A toy robot's right forearm clamps two other pieces, the upper arm and the fist, between a front and a rear shell. The front shell is the part to design; it should look like armour. Places are (outward from the robot's centre plane, height from the floor), arm hanging, with the shells' seam as the plane.

From above comes the upper arm, round, its axis running from (69.3, 205) down and outward at 25 degrees from vertical. Its radius is 13.5 mm at 20 mm along, 11.3 at 33 and 8.5 at its end, 50 mm along. From below comes the fist's wrist, about 77 to 93 mm out and 11 mm deep, ending at height 147.5. Both have holes for a boss, 5.5 mm across at the seam and widening toward the front by 1 degree a side, at (87.3, 165.3) and (85, 140.5). The rear shell's 2.6 × 8 screws arrive there too. Their heads bear 2.5 mm behind the seam, and a recess round each screw, 5.5 mm wide and 1 mm deep from the seam, takes the boss's end.

The fist may be pulled with 40 N. The arm may reach at most 120 mm out. 100,000 a year are needed.

Two screw bosses do the holding. Each is 5.2 mm across at its tip, widening by 1 degree a side toward its root, with a 2.05 mm pilot, and passes through the upper arm or the fist on its way to the rear shell. So two screws close the forearm and lock both limbs. A straight pull of 40 N on the lower boss is 40/17.9 = 2.2 MPa in shear. Bending is worse, and worst in the upper boss, which the upper arm's wall loads about 8.4 mm from its root. There the boss is 5.8 mm across, with a section modulus of 19 mm³. Even if it took the whole pull with its tip free, it would see 40 × 8.4/19 = 18 MPa, under half of the 40 MPa or so at which ABS yields.

The shell is ABS, moulded on its seam. Mouths at both ends follow the upper arm and the wrist with 0.15 mm of play, which keeps both in line.

For the armour look, a plate stands 1.8 mm proud of a sleeve with a 1.6 mm wall. The plate is 2.4 mm thick, and a wedge sunk 1.2 mm into it leaves 1.2 mm below. A raised boss with a sunk dial and mock screw slot, and two shallow round rivet marks, complete it. All of this is cut or raised along the mould's opening direction, so there are no slides. The plate's edge reaches 107 mm out.

The model, in FreeCAD:

```python
"""Right forearm front, built as a left one and mirrored: outward is -x, height is y, and the seam lies on z = 0 with the front toward +z."""

import math
import FreeCAD as App
import Part
from FreeCAD import Vector

WALL = 1.6
DRAFT = 1.0
PIN_DRAFT = 0.7
SHUT_DRAFT = 3.2  # flanks of the fist, and of the mouth that follows them
GAP = 0.15  # between shells that hold each other
GROOVE_W, GROOVE_DEPTH = 0.9, 0.4  # width of the mock screw slot, depth of the rivet marks
REACH = 60  # cutters and bosses run this far, past every shell
PILOT_D = 2.05
BOSS_D = 5.2
SPIGOT_H = 1.0  # each boss enters the well opposite and sets the halves to each other
UPPER_ARM_AT, UPPER_ARM_ANGLE = (69.3, 205), -65
UPPER_ARM = [(-13.5, 5), (-9.5, 12.5, 6), (2, 14.6, 9), (9, 12, 5), (20, 14, 25), (33, 11.3, 20), (50, 8.5)]
FOREARM = [(120, 76, 99.3, 13), (131, 72.8, 103, 15.8), (142, 69, 105, 18), (152, 67.8, 105.2, 18.8), (163, 69.5, 103.3, 18), (175, 72, 98.8, 16.3), (187, 74.5, 97.3, 14.5)]  # rows by height
FOREARM_FULL = 2.6
SLEEVE = [(60, 133), (72, 133.5), (79, 136), (87.5, 135), (92.5, 132), (99, 126), (115, 126), (115, 177), (92.5, 185), (87, 182.5), (75, 169), (70, 163.5), (60, 156)]
ARMOUR = [(60, 142), (77, 141.7), (88.5, 140), (92.8, 137), (94.3, 128), (96.5, 122), (115, 120), (115, 175), (98, 175), (76, 165), (75.5, 161.5), (69, 154), (60, 153.5)]
ARMOUR_RISE, WEDGE_DEPTH = 1.8, 1.2
WEDGE = [(115, 156.3), (86.5, 160.3), (84.8, 159), (84.8, 150.5), (88, 147.5), (115, 155)]
DIAL_BOSS, DIAL_RISE = [(82, 159), (82.5, 149), (80.5, 146.5), (71, 148), (71, 152.5), (78.5, 160)], 3.2
FOREARM_RIVETS, FOREARM_DIAL = [(98.5, 165.5), (100.5, 144.5)], (77.3, 152.3)
FOREARM_SCREWS = [(87.3, 165.3), (85, 140.5)]
FIST = [(77, 147.5), (105, 147.5), (105, 107), (78.5, 103.3), (72.2, 106.5), (69, 113.5), (69.6, 121.5), (76, 126.5)]
FIST_BACK = [(102, 62, 95.3, 12), (112, 62, 97.2, 12.9), (123, 62, 98.6, 13), (134, 64, 97, 12.5), (150, 68, 92.6, 11)]  # rows by height: the back of the hand is round
FIST_DEPTH, FIST_CHAMFER, FIST_FULL = 13, 3.5, (8, 2.7)


def tan(degrees):
    return math.tan(math.radians(degrees))


def count_up_to(values, limit):
    """How many of the values do not pass the limit."""
    return sum(v <= limit for v in values)


def smoothed(rows, count=400):
    """Many rows on curves that pass through the given ones and never overshoot them."""
    steps = [math.hypot(b[0] - a[0], max(abs(b[1] - a[1]), abs(b[2] - a[2]))) for a, b in zip(rows, rows[1:])]
    rates = [[(v - u) / h for u, v in zip(a, b)] for a, b, h in zip(rows, rows[1:], steps)]
    slopes = [rates[0], *([2 * p * q / (p + q) if p * q > 0 else 0 for p, q in zip(a, b)] for a, b in zip(rates, rates[1:])), rates[-1]]
    run, out = [0], []
    for step in steps:
        run.append(run[-1] + step)
    for i in range(count + 1):
        k = min(count_up_to(run, run[-1] * i / count), len(steps)) - 1
        h = steps[k]
        t = (run[-1] * i / count - run[k]) / h
        blend = ((1 + 2 * t) * (1 - t) ** 2, t * (1 - t) ** 2 * h, t * t * (3 - 2 * t), t * t * (t - 1) * h)
        out.append([sum(w * v for w, v in zip(blend, column)) for column in zip(rows[k], slopes[k], rows[k + 1], slopes[k + 1])])
    return out


def arch(low, high, height, fullness, lean):
    """Poles of a convex arch from low to high. Fullness, for each flank: 2 an ellipse, 6 nearly square."""
    poles = []
    for t in (0, 1 / 3, *range(1, 12), 12 - 1 / 3, 12):
        c, s, n = -math.cos(math.pi * t / 12), abs(math.sin(math.pi * t / 12)), fullness[t > 6]
        r = (abs(c) ** n + s**n) ** (-1 / n)
        poles.append((math.copysign(1, c) if min(t, 12 - t) < 1 else r * c, r * s if 0 < t < 12 else 0))
    crown, half = (poles[6][1] + 4 * poles[7][1] + poles[8][1]) / 6, (high - low) / 2
    return [(low + half + u * (half - min(lean * height, 0.4 * half) * v), height * v / crown) for u, v in poles]


def sculpt(rows, fullness, inset=0.0, sections=14):
    """Half of a flowing body, standing on z = 0. A row: place along y, from and to across it, and the height.
    With an inset: the room inside."""
    fine = smoothed(rows)
    places = [row[0] for row in fine]
    first, last = places[0] + inset, places[-1] - inset

    def row_at(s):
        k = min(max(count_up_to(places, s), 1), len(fine) - 1)
        t = min(max((s - places[k - 1]) / (places[k] - places[k - 1]), 0), 1)
        return [a + t * (b - a) for a, b in zip(fine[k - 1], fine[k])]

    wires = []
    for k in range(sections):
        share = (fine[round(k * (len(fine) - 1) / (sections - 1))][0] - places[0]) / (places[-1] - places[0])
        s = first + share * (last - first)
        rolled = [(row_at(s + inset * math.sin(a / 20)), inset * math.cos(a / 20)) for a in range(-31, 32)]
        low, high, height = [way * (min if inset > 0 else max)([way * row[i] - d for row, d in rolled]) for i, way in ((1, -1), (2, 1), (3, 1))]
        steep = min(max(abs(a - b) for a, b in zip(row_at(s - 1)[1:3], row_at(s + 1)[1:3])) / 2, 3)
        poles = [Vector(u, s + (1 - 2 * share) * tan(DRAFT) * z, z) for u, z in arch(low, high, height, fullness, tan(1.3 * DRAFT) * (1 + steep))]
        curve = Part.BSplineCurve()
        curve.buildFromPolesMultsKnots(poles, [4] + [1] * 11 + [4], [float(knot) for knot in range(13)], False, 3)
        wires.append(Part.Wire([curve.toShape()]))
    skin = Part.makeLoft(wires, False, False, False, 8).Faces[0]
    rims = [e for e in skin.Edges if e.CenterOfMass.z < 0.01]
    ends = [(e, Part.makeLine(e.valueAt(e.FirstParameter), e.valueAt(e.LastParameter))) for e in skin.Edges if e.CenterOfMass.z >= 0.01]
    floor = Part.Face(Part.Wire([rims[0], ends[0][1], rims[1], ends[1][1]]))
    shell = Part.makeCompound([skin, floor, *(Part.Face(Part.Wire(list(end))) for end in ends)])
    shell.sewShape()
    body = Part.Solid(shell.Shells[0])
    if not body.isValid():
        body.fix(1e-7, 1e-7, 1e-3)
    return body


def outline(points, r=0.0, grow=0.0, z=0.0):
    """A polygon with round corners, grown all round. A point may give its own radius as a third number."""
    if sum(a[0] * b[1] - a[1] * b[0] for a, b in zip(points, [*points[1:], points[0]])) < 0:
        points = points[::-1]
    spots, count = [Vector(p[0], p[1], z) for p in points], len(points)
    ways = [spots[(k + 1) % count] - spots[k] for k in range(count)]
    turns = [math.atan2(ways[k - 1].cross(ways[k]).z, ways[k - 1].dot(ways[k])) for k in range(count)]
    radii = [p[2] if len(p) > 2 else r for p in points]
    legs = [radius * abs(math.tan(turn / 2)) for radius, turn in zip(radii, turns)]
    fits = [min(0.9 * ways[k].Length / (legs[k] + legs[(k + 1) % count] + 1e-9), 1) for k in range(count)]
    corners = []
    for k, turn in enumerate(turns):
        a, b = Vector(ways[k - 1]).normalize(), Vector(ways[k]).normalize()
        out = (a + b).normalize().cross(Vector(0, 0, 1))
        at = spots[k] + out * (grow / math.cos(turn / 2))
        radius = max(radii[k] * min(fits[k - 1], fits[k]) + math.copysign(1, turn) * grow, 0.2) if radii[k] else 0
        leg = radius * abs(math.tan(turn / 2))
        corners.append((at - a * leg, at - out * math.copysign(radius / math.cos(turn / 2) - radius, turn), at + b * leg))
    edges = []
    for (start, middle, end), following in zip(corners, [*corners[1:], corners[0]]):
        if (start - end).Length > 1e-6:
            edges.append(Part.Arc(start, middle, end).toShape())
        edges.append(Part.makeLine(end, following[0]))
    return Part.Wire(edges)


def prism(points, z0=0.0, z1=REACH, r=0.0, grow=0.0, draft=DRAFT):
    """The outline, at its size on z0, drawn up or down to z1; it narrows by the draft on the way."""
    return Part.makeLoft([outline(points, r, grow, z0), outline(points, r, grow - abs(z1 - z0) * tan(draft), z1)], True, True)


def post(at, d, z0=0.0, z1=REACH, draft=-DRAFT):
    """A round post or hole, d across on z0; it narrows by the draft on the way to z1."""
    base, way = Vector(at[0], at[1], z0), Vector(0, 0, math.copysign(1, z1 - z0))
    if not draft:
        return Part.makeCylinder(d / 2, abs(z1 - z0), base, way)
    return Part.makeCone(d / 2, d / 2 - abs(z1 - z0) * tan(draft), abs(z1 - z0), base, way)


def spun(profile, at, angle, grow=0.0, arc=180):
    """Half a body of revolution on z = 0. The profile, (along, radius), lies on the line through at with that angle to x. Its ends are shallow cones, for draft."""
    under = -1 - abs(grow)
    start, end = [(p[0] + way * (p[1] - under) * tan(4 * DRAFT), under, 0) for p, way in ((profile[0], -1), (profile[-1], 1))]
    upper = Part.makeBox(200, 50, 2, Vector(-100, 0, -1))
    face = Part.Face(outline([start, *profile, end], 0, grow)).common(upper).Faces[0]
    body = face.revolve(Vector(0, 0, 0), Vector(1, 0, 0), arc)
    place = App.Placement(Vector(at[0], at[1], 0), App.Rotation(Vector(0, 0, 1), angle))
    return body.transformed(place.toMatrix())


def screw_slot(at, length, angle, z0, z1):
    """The slot of a mock screw head."""
    slot = Part.makeBox(length, GROOVE_W, z1 - z0, Vector(-length / 2, -GROOVE_W / 2, z0))
    place = App.Placement(Vector(at[0], at[1], 0), App.Rotation(Vector(0, 0, 1), angle))
    return slot.transformed(place.toMatrix())


def bosses(places, z=0.0):
    """Screw bosses from the level z up to the shell, cored all the way."""
    return [post(at, BOSS_D, z).cut(post(at, PILOT_D, z, REACH, PIN_DRAFT)) for at in places]


def screwed(skin, room, places):
    """A half shell from its skin and its room, with its screw bosses."""
    hollow = room[0].multiFuse(room[1:])
    for boss in bosses(places, -SPIGOT_H):
        hollow = hollow.cut(boss)
    half = skin.cut(hollow)
    spigots = [post(at, BOSS_D, 0, -SPIGOT_H, 0).cut(post(at, PILOT_D, 0, -SPIGOT_H, 0)) for at in places]
    return half.multiFuse(spigots).removeSplitter()


def upper_arm_body(inset=0.0):
    return spun(UPPER_ARM, UPPER_ARM_AT, UPPER_ARM_ANGLE, grow=-inset)


def forearm_body(inset=0.0):
    return sculpt(FOREARM, (FOREARM_FULL,) * 2, inset, sections=8)


def forearm_skin(inset=0.0, sunk=0.0):
    """The sleeve and the plate over it."""
    layers = ((SLEEVE, inset), (ARMOUR, inset + sunk - ARMOUR_RISE))
    return [prism(edges, -1, 30, grow=-inset).common(forearm_body(depth)) for edges, depth in layers]


def fist_body(inset=0.0):
    knee = FIST_DEPTH - FIST_CHAMFER - inset
    levels = ((-1, 0), (knee, -knee * tan(SHUT_DRAFT)), (knee + 2 * FIST_CHAMFER, -3.6))
    fist = Part.makeLoft([outline(FIST, 0, grow - inset, z) for z, grow in levels], True, True)
    return fist.common(sculpt(FIST_BACK, FIST_FULL, inset, sections=6))


def forearm_mouths():
    return [upper_arm_body(-GAP), fist_body(-GAP)]


def make_left_forearm_front():
    sleeve, plate = forearm_skin()
    armour = sleeve.fuse(plate).removeSplitter()
    armour = armour.cut(prism(WEDGE, -1, 30, 0.8, draft=-DRAFT).cut(forearm_body(WEDGE_DEPTH - ARMOUR_RISE)))
    rivet_floor = forearm_body(GROOVE_DEPTH - ARMOUR_RISE)
    for at in FOREARM_RIVETS:
        armour = armour.cut(post(at, 3.6, 4, 30, 0).cut(rivet_floor))
    dial_boss = prism(DIAL_BOSS, 3, 30, 1, draft=2 * DRAFT, grow=0.5).common(forearm_body(-DIAL_RISE))
    armour = armour.fuse(dial_boss).removeSplitter()
    armour = armour.cut(post(FOREARM_DIAL, 6.5, 4, 30, 0).cut(forearm_body(0.7 - DIAL_RISE)))
    armour = armour.cut(screw_slot(FOREARM_DIAL, 5, 135, 4, 30).cut(forearm_body(1.2 - DIAL_RISE)))
    return screwed(armour, [*forearm_skin(WALL, 0.8), *forearm_mouths()], FOREARM_SCREWS)


piece = make_left_forearm_front()

result = piece.mirror(Vector(0, 0, 0), Vector(1, 0, 0))
Part.show(result)
```
